The lowest guard plate of a camera drone takes its landings and knocks. All positions are in mm from the frame's centre, y aft.

M3 posts, 6 across, stand on it at (±23,-100), (±22.5,92), (±30,0), (±101.5,0), (±142.7,±113.1), (±158,±43.5) and (±80,±137.8); the last four also take rubber feet, 10 across with M3 studs. A plug block stands on it, with 2.8 pegs at (±22.5,85.75). A 2 mm key must pass up to screws at (±15,-100), (±15,91), (±37.5,0), (±109.5,0), (±71.8,±136.2), (±137.5,±118.9) and (±158,±52). Propellers of 127 blow down at (±89.5,±70).

The outer edge takes 100 N upward; the drone lands at 3.2 kg from 0.1 m, on wet grass too. The shop can't cut laminates. Make 120 a year.

No motor hangs here, so each bay is an open ring, 131 mm inside with a 6 mm rim, and the air leaves freely.

The longest outer span is the side rail, 87 mm between posts. With hinged ends, 100 N gives 2,175 N mm on a solid 6 x 3 mm section: 242 MPa. 7075-T6 yields at about 500 MPa, so 3 mm sheet will do, provided that the edge stays solid. I keep full thickness along the rails and round the outer rims to the deck, and pocket most of the rest 2.2 mm deep to save mass. X-shaped webs at nose and tail save more.

Pockets and countersinks are all milled from the underside. Sixteen post holes are countersunk, so that no screw head hangs below the belly; the four at the feet are plain, because each foot clamps flat on the plate. Twenty more 3.2 mm holes pass the key. Anodising guards against wet grass.

The part in CadQuery (millimetres):

```python
"""Bottom plate."""

import cadquery as cq
from math import acos, asin, cos, degrees, radians, sin, sqrt

PLATE = 3
HUB = (89.5, 70)
BAY_R, RIM = 65.5, 6
RING_R = BAY_R + RIM
POST_R = BAY_R + RIM / 2
RAIL_X = HUB[0] + POST_R
BOSS_R = 5
NOSE_Y, NOSE_R = -105, 26
TAIL_Y, TAIL_R = 95, 36
BOSS_BLEND = 4
TIP_R = 1.7
FORK_R = 5


def polar(r, angle, centre=HUB):
    return (centre[0] + r * cos(radians(angle)), centre[1] + r * sin(radians(angle)))


def both(points):
    """Points of the left side, with their twins on the right."""
    return [(s * x, y) for x, y in points for s in (1, -1)]


def four(points):
    """Points of the rear left bay, with their twins in the other three."""
    return both([(x, s * y) for x, y in points for s in (1, -1)])


END_BOSS, SIDE_BOSS = (98, 105), (39, 45.5)  # angles of the lower and upper post on the rim
UPPER_RIM = [polar(POST_R, END_BOSS[1]), polar(POST_R, SIDE_BOSS[1]), (RAIL_X, 52)]
LOWER_RIM = [polar(POST_R, END_BOSS[0]), polar(POST_R, SIDE_BOSS[0]), (RAIL_X, 43.5)]
CHEEK_POST, TAIL_POST, DECK_POST, FORK_POST = (15, -100), (15, 91), (37.5, 0), (109.5, 0)
NOSE_POST, BLOCK_POST = (23, CHEEK_POST[1]), (22.5, 92)
UPPER_POSTS = both([CHEEK_POST, TAIL_POST, DECK_POST, FORK_POST]) + four(UPPER_RIM)
FEET = four(LOWER_RIM[:1])
LOWER_POSTS = both([BLOCK_POST, NOSE_POST, (30, 0), (101.5, 0)]) + four(LOWER_RIM[1:])
M3_CLEAR = 3.2
M3_SINK = 6.8
VIDEO_PITCH = 25.5
MINI_PITCH = 20
WIRE_SLOT, WIRE_SLOT_Y, SIGNAL_SLOT = 28, 41, 4
POWER_SLOT = 9  # no lead has to pass this plate: both slots only save mass
FRONT_TRUSS, REAR_TRUSS = (-73, 18), (69, 14.5)  # y of the crossing, and how far the end triangles reach from it
TRUSS_APEX, TRUSS_SIDE, TRUSS_R = 4, 15, 1.6
SKIN, WALL, RIB, POCKET_R = 0.8, 1.2, 1.8, 1.6
POCKET = PLATE - SKIN
LAND, LEAST_POCKET = 2.2, 7  # left round each hole; no shorter pocket is cut
SPINE_X = VIDEO_PITCH / 2  # two ribs run fore and aft, this far to each side
WAIST_RIBS = [(-MINI_PITCH, 52), (0, DECK_POST[0]), (MINI_PITCH, 52)]  # across the deck: y, and how far to each side
LANDING_ARC, GUARD_ARC = (92, 68), (-20, 115)  # start and sweep of solid rim: from each foot to the deck, and on the bottom plate round to the rail
SPOKE_END_R = 13
RAIL_END_R = 10
NOSE_PAD_R = 15
TAIL_PAD_R = 10
FORK_PAD_R = 8
LEG_REACH = 6.25
BLOCK_PEGS = both([(BLOCK_POST[0], BLOCK_POST[1] - LEG_REACH)])
TOUCH = 0.1  # margin in picking corners


def arcs(path, *points):
    """Draws on through the points, each arc tangent to what comes before it."""
    for point in points:
        path = path.tangentArcPoint(point, relative=False)
    return path


def boss(path, points):
    """Draws on round a long boss, from the first of its points: blend, round end, straight, round end, blend."""
    return arcs(arcs(path, *points[1:3]).lineTo(*points[3]), *points[4:])


def rim_boss(ring_r, angles):
    """The points of the boss that a staggered pair of posts shares, on the outer or inner edge of the rim."""
    side = 1 if ring_r > POST_R else -1
    blend_r, reach = ring_r + side * BOSS_BLEND, BOSS_R + BOSS_BLEND
    turn = degrees(acos((blend_r**2 + POST_R**2 - reach**2) / (2 * blend_r * POST_R)))
    ends = []
    for angle, away in zip(angles, (-turn, turn)):
        post, centre = polar(POST_R, angle), polar(blend_r, angle + away)
        touch = tuple(p + (c - p) * BOSS_R / reach for p, c in zip(post, centre))
        ends.append([polar(ring_r, angle + away), touch, polar(side * BOSS_R, sum(angles) / 2, post)])
    return ends[0] + ends[1][::-1]


def rail_boss():
    """The points of the boss on the side rail."""
    reach, out = BOSS_R + BOSS_BLEND, RIM / 2 + BOSS_BLEND
    along = sqrt(reach**2 - out**2)
    ends = []
    for (x, y), s in ((LOWER_RIM[2], -1), (UPPER_RIM[2], 1)):
        touch = (x + out * BOSS_R / reach, y + s * along * BOSS_R / reach)
        ends.append([(x + RIM / 2, y + s * along), touch, (x + BOSS_R, y)])
    return ends[0] + ends[1][::-1]


def quarter_outline(end_y, end_r):
    """A quarter of a plate before its windows are cut."""
    rail, side, end = rail_boss(), rim_boss(RING_R, SIDE_BOSS), rim_boss(RING_R, END_BOSS)
    span, rise = RING_R + end_r, end_y + end_r - HUB[1]
    path = cq.Workplane("XY").moveTo(0, 0).lineTo(HUB[0] + RING_R, 0).lineTo(*rail[0])
    path = arcs(boss(path, rail).lineTo(HUB[0] + RING_R, HUB[1]), side[0])
    path = arcs(boss(path, side), end[0])
    path = arcs(
        boss(path, end),
        polar(RING_R, 180 - degrees(asin(rise / span))),
        (HUB[0] - sqrt(span**2 - rise**2), end_y),
    )
    return path.lineTo(0, end_y).close().extrude(PLATE)


def fork_window():
    """The opening between two rings and the side rail."""
    edge_x = HUB[0] + BAY_R
    fork_dx = sqrt((RING_R + FORK_R) ** 2 - HUB[1] ** 2)
    k = RING_R / (RING_R + FORK_R)
    fork = (HUB[0] + k * fork_dx, HUB[1] - k * HUB[1])
    tip_dx = BAY_R - TIP_R
    tip_dy = sqrt((RING_R + TIP_R) ** 2 - tip_dx**2)
    k = RING_R / (RING_R + TIP_R)
    tip = (HUB[0] + k * tip_dx, HUB[1] - k * tip_dy)
    path = cq.Workplane("XY").moveTo(edge_x, tip_dy - HUB[1]).lineTo(edge_x, HUB[1] - tip_dy)
    path = arcs(path, tip, fork, (fork[0], -fork[1]), (tip[0], -tip[1]), (edge_x, tip_dy - HUB[1]))
    return path.close().extrude(PLATE)


def guard_bay():
    """The open ring of the bottom plate."""
    side, end = rim_boss(BAY_R, SIDE_BOSS), rim_boss(BAY_R, END_BOSS)
    path = cq.Workplane("XY").moveTo(*end[-1]).threePointArc(polar(BAY_R, -90), side[0])
    path = arcs(boss(path, side), end[0])
    return boss(path, end).close().extrude(PLATE)


def whole_plate():
    """Joins the quarters of a plate and mirrors them about the craft's centre line."""
    bay = guard_bay()
    half = (
        quarter_outline(TAIL_Y, TAIL_R)
        .union(quarter_outline(-NOSE_Y, NOSE_R).mirror("XZ"))
        .cut(bay)
        .cut(bay.mirror("XZ"))
        .cut(fork_window())
    )
    return half.union(half.mirror("YZ"))


def truss_windows(y, reach):
    """The triangles that leave an X of webs about (0, y)."""
    windows = cq.Workplane("XY", origin=(0, y, 0))
    for s in (1, -1):
        half = reach - TRUSS_APEX
        windows = windows.polyline([(0, s * TRUSS_APEX), (s * half, s * reach), (-s * half, s * reach)]).close()
        half = TRUSS_SIDE - TRUSS_APEX
        windows = windows.polyline([(s * TRUSS_APEX, 0), (s * TRUSS_SIDE, -s * half), (s * TRUSS_SIDE, s * half)]).close()
    return windows.extrude(PLATE).edges("|Z").fillet(TRUSS_R)


def solid_rim(start, sweep):
    """The same arc of all four rims, with room for a pocket's corner beside it."""
    inner, outer = POST_R - RIM / 2 - POCKET_R, POST_R + RIM / 2 + POCKET_R
    middle, end = start + sweep / 2, start + sweep
    path = cq.Workplane("XY").moveTo(*polar(outer, start)).threePointArc(polar(outer, middle), polar(outer, end))
    path = arcs(path, polar(inner, end)).threePointArc(polar(inner, middle), polar(inner, start))
    rim = arcs(path, polar(outer, start)).close().val()
    pair = [rim, rim.mirror("XZ")]
    return pair + [r.mirror("YZ") for r in pair]


def grown(outline, by):
    """A closed outline of straights and arcs, moved out all round; its corners come out round."""
    left, run, path = list(outline.Edges()), [], []
    point = left[0].positionAt(0)
    while left:  # end to end, each edge as its start, middle and end with the headings there
        edge = min(left, key=lambda e: min((e.positionAt(t) - point).Length for t in (0, 1)))
        left.remove(edge)
        way = 1 if (edge.positionAt(0) - point).Length < (edge.positionAt(1) - point).Length else -1
        stops = [(edge.positionAt(t), edge.tangentAt(t) * way) for t in (0, 0.5, 1)[::way]]
        run.append((edge.geomType(), stops))
        point = stops[-1][0]
    points = [stop[0] for _, stops in run for stop in stops[:2]]
    side = by if sum(a.cross(b).z for a, b in zip(points, points[1:] + points[:1])) > 0 else -by

    def beside(point, heading):
        return point + heading.normalized().cross(cq.Vector(0, 0, side))

    for (kind, stops), (_, following) in zip(run, run[1:] + run[:1]):
        start, middle, end = [beside(*stop) for stop in stops]
        onward = beside(*following[0])
        corner = (end - onward).Length > TOUCH / 10
        end = end if corner else onward
        path.append(cq.Edge.makeLine(start, end) if kind == "LINE" else cq.Edge.makeThreePointArc(start, middle, end))
        if corner:
            path.append(cq.Edge.makeThreePointArc(end, beside(stops[-1][0], stops[-1][1] + following[0][1]), onward))
    return cq.Wire.assembleEdges(path)


def pockets(underside):
    """All of a plate's underside but its walls, ribs, lands and pads, and the parts of its rim that take landings and knocks.
    What stays is drawn POCKET_R too large, and the pockets are grown by as much, which rounds their corners."""
    lands = [
        (LOWER_POSTS, M3_SINK / 2 + LAND),
        (UPPER_POSTS + FEET + BLOCK_PEGS, M3_CLEAR / 2 + LAND),
        (four(UPPER_RIM[:1]), SPOKE_END_R),
        (four(UPPER_RIM[2:]), RAIL_END_R),
        (both([NOSE_POST]), NOSE_PAD_R),
        (both([BLOCK_POST]), TAIL_PAD_R),
        (both([FORK_POST]), FORK_PAD_R),
    ]
    walls = [grown(wire, WALL + POCKET_R) for wire in underside.innerWires() if len(wire.Edges()) > 1]
    rims, rib = solid_rim(*LANDING_ARC) + solid_rim(*GUARD_ARC), RIB + 2 * POCKET_R
    field = cq.Sketch().face(grown(underside.outerWire(), -WALL - POCKET_R))
    for wire in walls + rims:
        field = field.face(wire, mode="s")
    for places, r in lands:
        field = field.push(places).circle(r + POCKET_R, mode="s")
    field = field.push(both([(SPINE_X, 0)])).rect(rib, 4 * RING_R, mode="s")
    for y, reach in WAIST_RIBS:
        field = field.push([(0, y)]).slot(2 * reach, rib, mode="s")
    field = field.push(both([(RAIL_X, 0)])).rect(RIM + 2 * POCKET_R, 2 * UPPER_RIM[2][1], mode="s")
    field = field.reset().clean()
    return cq.Compound.makeCompound(
        [
            cq.Solid.extrudeLinear(grown(face.outerWire(), POCKET_R), [], cq.Vector(0, 0, POCKET))
            for face in field
            if face.BoundingBox().DiagonalLength + 2 * POCKET_R > LEAST_POCKET
        ]
    )


def wire_slots():
    signal = cq.Workplane("XY").center(0, -WIRE_SLOT_Y).slot2D(WIRE_SLOT, SIGNAL_SLOT).extrude(PLATE)
    power = cq.Workplane("XY").center(0, WIRE_SLOT_Y).slot2D(WIRE_SLOT, POWER_SLOT).extrude(PLATE)
    return signal.union(power)


def make_bottom_plate():
    plate = (
        whole_plate()
        # inner triangles and slots
        .cut(truss_windows(*FRONT_TRUSS))
        .cut(truss_windows(*REAR_TRUSS))
        .cut(wire_slots())
        # countersinks; y runs the other way on the underside
        .faces("<Z")
        .workplane(origin=(0, 0, 0))
        .pushPoints([(x, -y) for x, y in LOWER_POSTS])
        .cskHole(M3_CLEAR, M3_SINK, 90)
        # a key reaches the upper posts' screws through these
        .faces(">Z")
        .workplane(origin=(0, 0, 0))
        .pushPoints(FEET + BLOCK_PEGS + UPPER_POSTS)
        .hole(M3_CLEAR)
    )
    return plate.cut(pockets(plate.faces("<Z").val()))


result = make_bottom_plate()
```
